- Task: catch any coolant that leaks behind a hose socket and lead it down past parts at 1.5 kV.
- Datum: the socket's centre on the outside of a 3 mm cover; x up the cover, whose top leans 8° inward, y across, z outward.
- Coolant tails: two, at x = -22, y = ±6, ending at z = -14. A 6 mm tube leaves each and must turn down with the leak path.
- Socket body: x = ±34, y = ±17, back to z = -14.
- Lower socket screws: M4 at x = -41, y = ±21, with nuts inside the cover. No other holes are allowed.
- Below: a soft drain sleeve, 21 mm outside, to be pushed on. Both tubes run down inside it.
- Worst leak: the pump's full 0.6 l/min.
- Indoors, up to 50 °C coolant. 150 a year.

Cup, bracket and hose spout in one piece would need a mould with several slides. At 150 a year I print it in PA12 powder, which also insulates.

The cup is 28 mm wide with 2 mm walls. Its mouth lies against the back of the socket round both tails, and a slanted wall passes the socket's lower end. Inside there is depth for the tubes to turn down; the upper rear corner is bevelled.

Dry, the mouth would only butt against the socket and not seal. A printed face can be 0.3 mm out, and coolant that runs down the socket's back would pass the lower lip through such a gap, toward the parts at 1.5 kV. So a 3 mm bead of neutral-cure silicone goes all round the mouth before the nuts are tightened, and they squeeze it into the gap. It cures for a day before the coolant is filled in. To change the socket or a tube, the bead is cut with a knife and laid anew.

The spout leaves through the bottom. Its 14.5 mm bore passes two 6 mm tubes side by side and leaves about 108 mm² free. A leak of 10 cm³/s then runs at 0.09 m/s, which needs under 1 mm of head. Outside it is 18 mm with a 19 mm barb for the sleeve.

A web joins the cup to a 54 mm strap behind the cover. The strap has two 4.5 mm holes and is held under the socket's lower nuts, so no new holes are made.

The part in build123d (millimetres):

```python
"""Drip cup. In the hose socket's frame; open toward the socket, and its mouth is bedded on it in silicone."""

from build123d import *

SKIN = 3  # formed ABS
SOCKET_HOLES = (82, 42)
DRIP_CUP = [(-10, -14), (-10, -38), (-22, -48), (-48, -48), (-48, -22), (-34, -14)]
DRIP_W = 28
DRIP_WALL = 2
SPOUT, SPOUT_AT, DRIP_YOKE = (18, 14.5), (-62, -35), (11, 54)  # outside and bore; x and z of its end; the strap under the socket's lower nuts
CLEAR = {2.5: 2.9, 3: 3.4, 4: 4.5, 5: 5.5, 6: 6.6, 8: 9}


def turn(outline, mode=Mode.ADD, at=Location(), radius=0):
    """Revolves an outline of (diameter, z) about z, into the part being built; radius rounds its corners."""
    section = Face(Wire.make_polygon([(d / 2, 0, z) for d, z in outline]))
    if radius:
        section = section.fillet_2d(radius, [v for v in section.vertices() if v.X > 0])
    add(Solid.revolve(section, 360, Axis.Z).moved(at), mode=mode)


def sleeve(outside, bore, low, high):
    return [(bore, low), (outside, low), (outside, high), (bore, high)]


def grid(x, y):
    return sorted({(a * x / 2, b * y / 2) for a in (-1, 1) for b in (-1, 1)})


(floor, _), (_, slant), (lip, mouth) = DRIP_CUP[3:]
nuts = [p for p in grid(*SOCKET_HOLES) if p[0] < 0]
with BuildPart() as cup:
    with BuildSketch(Plane.XZ):
        Polygon(*DRIP_CUP[::-1], align=None)
    extrude(amount=DRIP_W / 2, both=True)
    offset(amount=-DRIP_WALL, openings=cup.faces().sort_by(Axis.Z)[-1], kind=Kind.INTERSECTION)
    with BuildSketch(Plane.XZ):  # web to the strap
        Polygon((floor, slant), (lip - 3, mouth - 2), (lip - 3, -SKIN), (floor, -SKIN), align=None)
    extrude(amount=DRIP_WALL, both=True)
    with BuildSketch(Plane.XY.offset(-SKIN)):
        with Locations((nuts[0][0] - 1, 0)):
            RectangleRounded(DRIP_YOKE[0] + 1, DRIP_YOKE[1], 3)
        with Locations(nuts):
            Circle(CLEAR[4] / 2, mode=Mode.SUBTRACT)
    extrude(amount=-DRIP_WALL)
    spout, (outside, bore), length = Plane((SPOUT_AT[0], 0, SPOUT_AT[1]), z_dir=(1, 0, 0)).location, SPOUT, floor - SPOUT_AT[0]
    turn([(0, 0), (outside - 1, 0), (outside + 1, 4), (outside, 4), (outside, length), (0, length)], at=spout)  # barbed
    turn(sleeve(bore, 0, 0, length + DRIP_WALL), Mode.SUBTRACT, spout)

result = cup.part
```
